- Houses the gears of a steered drive wheel and carries one end of its shaft. 40 a year; grease inside, dust outside.
- Datum: x from the motor's mounting face, positive toward the wheel; y from the steering axis; z from the floor.
- Axes at y 0: wheel gear z 70, lay gear 129, idler 212.1, motor pinion 244.6. Tip diameters: 88, 125, 46.3, 23.8. They turn between x -14.5 and -45.5.
- Lay gear and idler run on fixed 12 mm pins.
- Wheel bearing: 52 x 23, centred at x 3; 5.9 kN up, 1.8 kN fore and aft at the floor.
- The wheel is dished 90 mm across, from x 2 to 22.
- Motor: 40 mm spigot, 4 long; M6 screws at (y, z) ±48, 244.6 and ±24, 286.2; 6 mm dowel at 0, 324.6.
- Turntable above: z 356, M8 screws at x -10, y ±19, and a 6 mm dowel between.
- A flat cover closes the far side.

Four axes have to stay in line, so I mill the case from one piece of 6061-T6 plate, 60.5 mm deep with its boss. A casting would need a pattern for 40 pieces.

The gear room is four overlapping circles, 1.5 mm clear of the two large gears. Walls of 4.5 mm remain round them, and 14 mm behind them. The pins sit 12 mm deep in that back wall, in blind seats, so no grease leaks past.

The wheel bearing is wider than the wall. An 80 mm boss therefore stands out 14.5 mm, into the wheel's dish, and holds a seat 23 mm deep, with a 5.5 mm lip behind. Four M5 threads in the boss take a retainer.

Above the gears the case narrows to a neck of 72 x 27 mm. The floor force bends its top with 1.8 kN x 0.356 m = 640 N m, or 29 MPa; the wheel load adds 14.

Pin seats are bored from inside. Boss, bearing seat and motor pilot are cut from the other side, in jaws that take the milled outline.

The part in CadQuery (millimetres):

```python
"""Gear case. Its face toward the motor is x = 0."""

import math
import cadquery as cq

SIDES = (-1, 1)
PITCH = {3: 0.5, 4: 0.7, 5: 0.8, 6: 1, 8: 1.25, 10: 1.5, 12: 1.75, 14: 1.5, 16: 2}
CLEAR = {3: 3.4, 4: 4.5, 5: 5.5, 6: 6.6, 8: 9, 10: 11, 12: 13.5, 16: 17.5}
PRESS = 0.04
SNUG = 0.02
DRUM_W = 86
WHEEL_D = 140
FINE = 1.25
COARSE = 2
PINION_T = 17
IDLER_T = 35
LAY_T = 98
WHEEL_T = 42
AXLE_Z = WHEEL_D / 2
LAY_Z = AXLE_Z + COARSE * (WHEEL_T + PINION_T) / 2
IDLER_Z = LAY_Z + FINE * (LAY_T + IDLER_T) / 2
MOTOR_Z = IDLER_Z + FINE * (IDLER_T + PINION_T) / 2
CASE_X = -DRUM_W / 2
CASE_WALL = 14
CASE_T = 46
NECK_T = 27
NECK_Z = 310
BOSS_D, BOSS_H, BOSS_SCREWS = 80, 14.5, [(y, AXLE_Z + z) for y in (-23, 23) for z in (-23, 23)]
TABLE_Z = 356
TABLE_SCREW_Y, NECK_SCREW_X, CHEEK_SCREW_X = 19, -53, 51
TABLE_DOWELS = [(NECK_SCREW_X, 0), (CHEEK_SCREW_X, 34)]
HOUSING_DOWEL = (80, 0)
COVER_SCREWS = [(s * y, z) for y, z in ((54, 58), (56, 182)) for s in SIDES]
MOTOR_SCREWS = [(48 * math.cos(math.radians(a)), 48 * math.sin(math.radians(a))) for a in (-90, -30, 30, 90)]  # (up, across) from the motor's axis
DOWEL = 6
DOWEL_DEPTH = 11


def mirrored(half):
    """The whole of an outline whose right half is given."""
    return [*half, *[(-c[0], *c[1:]) for c in reversed(half)]]


def drill(places, profile):
    """Turned cutters, one down from each place; the profile gives (radius, height)."""
    bit = cq.Workplane("XZ").polyline([(0, 0), *profile]).close().revolve(360, (0, 0, 0), (0, 1, 0)).val()
    return places.eachpoint(lambda place: bit.moved(place), True)


def blind(places, d, depth):
    """A drilled hole that ends in the drill's point."""
    return drill(places, [(d / 2, 0), (d / 2, -depth), (0, -depth - 0.3 * d)])


def tap(places, d, depth):
    """A blind thread, drilled three pitches deeper."""
    core = round(d - PITCH[d], 1)
    end = depth + 3 * PITCH[d]
    return drill(places, [(d / 2, 0), (d / 2, -depth), (core / 2, -depth), (core / 2, -end), (0, -end - 0.3 * core)])


def dowel_hole(places):
    return blind(places, DOWEL, DOWEL_DEPTH)


CASE_OUTLINE = mirrored([(22, 20, 30), (62, 48, 20), (68.5, 95, 40), (68.5, 235, 30), (42, 278, 20), (36, NECK_Z, 10), (36, TABLE_Z, 2)])
GEAR_ROOMS = [(AXLE_Z, 91), (LAY_Z, 128), (IDLER_Z, 51), (MOTOR_Z, 46)]
PILOT_D = 40
PILOT_H = 4
SHAFT_HOLE = 32
GEAR_PIN_D = 12
SEAT_D = 52
SEAT_LIP = 46
SEAT_W = 23
GEAR_PIN_SEAT = GEAR_PIN_D - PRESS
GEAR_PIN_FLOOR = 2
MOTOR_HOLES = [(across, MOTOR_Z + up) for up, across in MOTOR_SCREWS]


def gear_room():
    """The pocket of the gear case."""
    room = cq.Workplane("YZ")
    for z, d in GEAR_ROOMS:
        room = room.union(cq.Workplane("YZ", origin=(-CASE_WALL, 0, z)).circle(d / 2).extrude(-CASE_T))
    return (
        room.edges("|X")
        .filter(lambda e: all(abs(e.Center().z - z) > 1 for z, _ in GEAR_ROOMS))
        .fillet(4)
    )


def motor_side(x=0):
    """The y-z plane at x, facing the motor."""
    return cq.Workplane("YZ", origin=(x, 0, 0))


def through(d, points):
    """Holes through the whole case."""
    return motor_side(-60).pushPoints(points).circle(d / 2).extrude(120)


case = motor_side().polyline([c[:2] for c in CASE_OUTLINE]).close().extrude(-CASE_T)
for y, z, r in CASE_OUTLINE:
    case = case.edges("|X").edges(cq.selectors.NearestToPointSelector((-CASE_T / 2, y, z))).fillet(r)

neck_cut = cq.Workplane("XY", origin=(-CASE_T, -50, NECK_Z)).box(
    CASE_T - NECK_T, 100, TABLE_Z - NECK_Z, centered=False
)
cover_side = cq.Workplane("ZY", origin=(-CASE_T, 0, 0))
top = cq.Workplane("XY", origin=(0, 0, TABLE_Z))

result = (
    case.cut(neck_cut)
    .cut(gear_room())
    .union(motor_side().center(0, AXLE_Z).circle(BOSS_D / 2).extrude(BOSS_H))
    .cut(motor_side(BOSS_H).center(0, AXLE_Z).circle((SEAT_D - SNUG) / 2).extrude(-SEAT_W))
    .cut(tap(motor_side(BOSS_H).pushPoints(BOSS_SCREWS), 5, 12))
    .cut(motor_side().center(0, MOTOR_Z).circle(PILOT_D / 2).extrude(-(PILOT_H + 0.5)))
    .cut(through(SEAT_LIP, [(0, AXLE_Z)]))
    .cut(through(SHAFT_HOLE, [(0, MOTOR_Z)]))
    .cut(
        motor_side(-GEAR_PIN_FLOOR)
        .pushPoints([(0, LAY_Z), (0, IDLER_Z)])
        .circle(GEAR_PIN_SEAT / 2)
        .extrude(-CASE_WALL)
    )
    .cut(dowel_hole(motor_side().pushPoints([(0, MOTOR_Z + HOUSING_DOWEL[0])])))
    .cut(dowel_hole(top.pushPoints([(TABLE_DOWELS[0][0] - CASE_X, TABLE_DOWELS[0][1])])))
    .cut(through(CLEAR[6], MOTOR_HOLES))
    .cut(tap(cover_side.pushPoints([(z, y) for y, z in COVER_SCREWS]), 6, 13))
    .cut(tap(top.pushPoints([(NECK_SCREW_X - CASE_X, s * TABLE_SCREW_Y) for s in SIDES]), 8, 19))
)
```
